The belt drive on a mower deck must be covered on the right of the engine carrier and in front of it.

Datum: centre of the deck's top face; y runs rearward, z up.

- Engine carrier: side at x = -180, reaching down to z = 99; front at y = -354. Its rear leg, at y = 234 to 239, ends at x = -168.
- Rotor pulley: 187 mm across, at (-272.5, 105); its bolt head reaches z = 90.5.
- Front rail: face at y = -458, M6 threads at x = -310, -100 and 70.
- Rear rib: rear face at y = 234, 10 mm thick, 55 high, M6 threads at x = -340 and -220. All threads lie at z = 15.
- Front rib: y = -348 to -338, 55 high, running out to x = -396.
- The left cover begins at x = 111.5.
- The silencer hangs at z = 128.
- The belt is changed through a hatch plate of 176 x 280 at (-280, 85), held by M6 screws at ±60 and ±130 from its middle.

150 a year; it is hosed down.

An L-shaped roof with three walls bent down covers the area in one piece. It is 2 mm DC01, laser-cut and folded. The corners stay open, which avoids a forming tool for 150 pieces.

The roof's top is at z = 97. The pulley's bolt lies under the hatch opening and clears the hatch plate by 6.5 mm, and 31 mm of air remain below the silencer. The inner edges pass the engine carrier with 7 mm at the side and 8 mm in front.

The front rib runs out through the side wall, so the wall has a notch 16 wide there, up to z = 58. A like notch lets the side wall run on over the rear rib to y = 231, and the rear wall is screwed to that rib's far face. The roof ends at x = -187 to pass the carrier, so a flat tab carries the rear wall on to x = -172. A slit of 2 mm parts the tab from the end of the bend, and the wall still folds in one stroke.

Both walls run on to keep fingers from the belt drive. With a side wall that stops before the rear rib, and a rear wall that ends with the roof, a gap of 12 mm would stand open over the rib between the two, and one of 19 mm between the rear wall and the carrier's rear leg. Both would lie some 60 mm from belt and pulley, where EN ISO 13857 asks for at least 100 mm. The longer walls leave 4 mm at each.

The hatch opening is 150 x 236 mm, so the plate laps it by 13 and 22 mm. Four 8.7 mm holes take clinch nuts, as 2 mm of sheet is too thin for M6 threads.

The model, in build123d:

```python
"""Right belt cover."""

from functools import cache
from math import acos, cos, radians, sin, tan
from build123d import *

rib_t = 10
rib_h = 55
front_rib_y = -348
rear_rib_y = 224
cover_t = 2
cover_h = 97
cover_front = -460
cover_x = 380
cover_seam = 110
cover_screw_h = 15
cover_front_xs, cover_rear_xs = (-310, -100, 70, 150, 310), (-340, -220, 220, 340)
hatch_at, hatch_size, hatch_lap = (280, -85), (176, 280), (13, 22)
hatch_holes = [(x, y) for x in (-60, 60) for y in (-130, 130)]
carrier_w = 360
clinch_hole = 8.7
clear = {3: 3.2, 4: 4.5, 5: 5.5, 6: 6.6, 8: 9, 10: 11, 12: 13.5, 16: 17.5}


def polar(r, angle):
    return (r * cos(radians(angle)), r * sin(radians(angle)))


def outline(*corners):
    """A face through corners (x, y); a third number rounds the corner, or chamfers it if negative."""
    points = [Vector(c[0], c[1]) for c in corners]
    ends, edges = [], []
    for k, (p, corner) in enumerate(zip(points, corners)):
        back, on = (points[k - 1] - p).normalized(), (points[(k + 1) % len(points)] - p).normalized()
        r = corner[2] if len(corner) > 2 else 0
        half = acos(max(-1, min(1, back.dot(on)))) / 2
        reach = r / tan(half) if r > 0 else -r
        ends.append((p + back * reach, p + (back + on).normalized() * (r / sin(half) - r) if r > 0 else None, p + on * reach))
    for k, (a, middle, b) in enumerate(ends):
        if (a - ends[k - 1][2]).length > 1e-6:
            edges.append(Edge.make_line(ends[k - 1][2], a))
        if (b - a).length > 1e-6:
            edges.append(Edge.make_line(a, b) if middle is None else Edge.make_three_point_arc(a, middle, b))
    face = Face(Wire(edges))
    return face if face.normal_at().Z > 0 else Face(Wire([e.reversed() for e in edges[::-1]]))


def strip(t, r, *path):
    """The section of a bent sheet that lies to the left of the path, with inside radius r."""
    points = [Vector(*p) for p in path]
    ways = [(b - a).normalized() for a, b in zip(points, points[1:])]
    near, far = [], []
    for k, p in enumerate(points):
        a, b = ways[max(k - 1, 0)], ways[min(k, len(ways) - 1)]
        turn = a.cross(b).Z
        q = p + Vector(-a.Y - b.Y, a.X + b.X) * (t / (1 + a.dot(b)))
        radii = (0, 0) if abs(turn) < 1e-9 else (r + t, r) if turn > 0 else (r, r + t)
        near.append((p.X, p.Y, radii[0]))
        far.append((q.X, q.Y, radii[1]))
    return outline(*near, *far[::-1])


def flange(a, b, t, r, leg, angle=90, plane=Plane.XY):
    """Folds a flange from the edge a-b of a sheet that lies on the plane, to the left of that edge; up if the angle is positive."""
    along = Vector(*b) - Vector(*a)
    out = Vector(along.Y, -along.X).normalized()
    k = (r + t * (angle > 0)) * tan(radians(abs(angle)) / 2)
    tip = polar(k + leg, angle)
    across = plane.location * Plane(Vector(*a), out, out.cross(Vector(0, 0, 1))).location
    extrude(across * strip(t, r, (-1, 0), (k, 0), (k + tip[0], tip[1])), along.length, dir=plane.x_dir * along.X + plane.y_dir * along.Y)


def discs(d, points):
    return [Face(Wire.make_circle(d / 2, Plane(Vector(*p)))) for p in points]


def drill(plane, d, depth, *points):
    """Holes from the plane inward, against its normal."""
    extrude([plane * f for f in discs(d, points or [(0, 0)])], -depth, mode=Mode.SUBTRACT)


def rounded(w, h, r, x=0, y=0):
    return outline((x - w / 2, y - h / 2, r), (x + w / 2, y - h / 2, r), (x + w / 2, y + h / 2, r), (x - w / 2, y + h / 2, r))


def belt_cover(s):
    """The cover on the side s; the two meet in front of the engine carrier."""
    t, rear = cover_t, rear_rib_y + rib_t + cover_t
    top, leg = Plane.XY.offset(cover_h - t), cover_h - 2 * t - 3
    x, seam, inner, front, tongue = s * (cover_x - 2 * t), cover_seam + s * 1.5, s * (carrier_w / 2 + 7), cover_front + 2 * t, front_rib_y - 14
    with BuildPart() as part:
        extrude(top * outline((seam, front), (x, front), (x, rear - 2 * t), (inner, rear - 2 * t), (inner, tongue, 6), (seam, tongue)), t)
        for a, b in (((seam, front), (x - s, front)), ((x, front + 1), (x, rear - 2 * t - 1)), ((x - s, rear - 2 * t), (inner, rear - 2 * t))):
            flange(*(a, b)[::s], t, t, leg, -90, top)
        slit, tip = inner - 2 * s, s * (carrier_w / 2 - 8)  # a flat tab carries the rear wall on, to keep fingers out beside the carrier's leg
        extrude(Plane.XZ.offset(-rear) * outline((inner + s, 3), (tip, 3), (tip, cover_h), (slit, cover_h), (slit, cover_h - 3 * t), (inner + s, cover_h - 3 * t)), t)
        notches = [Plane.YZ.offset(x) * rounded(rib_t + 6, 2 * rib_h + 6, 3, x=y + rib_t / 2) for y in (front_rib_y, rear_rib_y)]
        extrude(notches, 2 * s * t, mode=Mode.SUBTRACT)  # in the side wall only
        drill(Plane.XZ.offset(-cover_front), clear[6], t, *[(u, cover_screw_h) for u in cover_front_xs if s * (u - cover_seam) > 0])
        drill(Plane.XZ.offset(t - rear), clear[6], t, *[(u, cover_screw_h) for u in cover_rear_xs if s * u > 0])
        hatch = top * Pos(s * hatch_at[0], s * hatch_at[1])  # the belt is changed through it
        extrude(hatch * rounded(*(size - 2 * lap for size, lap in zip(hatch_size, hatch_lap)), 20), t, mode=Mode.SUBTRACT)
        drill(top.offset(t), clinch_hole, t, *[(s * hatch_at[0] + u, s * hatch_at[1] + v) for u, v in hatch_holes])
    return part.part


@cache
def make_right_belt_cover():
    return belt_cover(-1)


result = make_right_belt_cover()
```
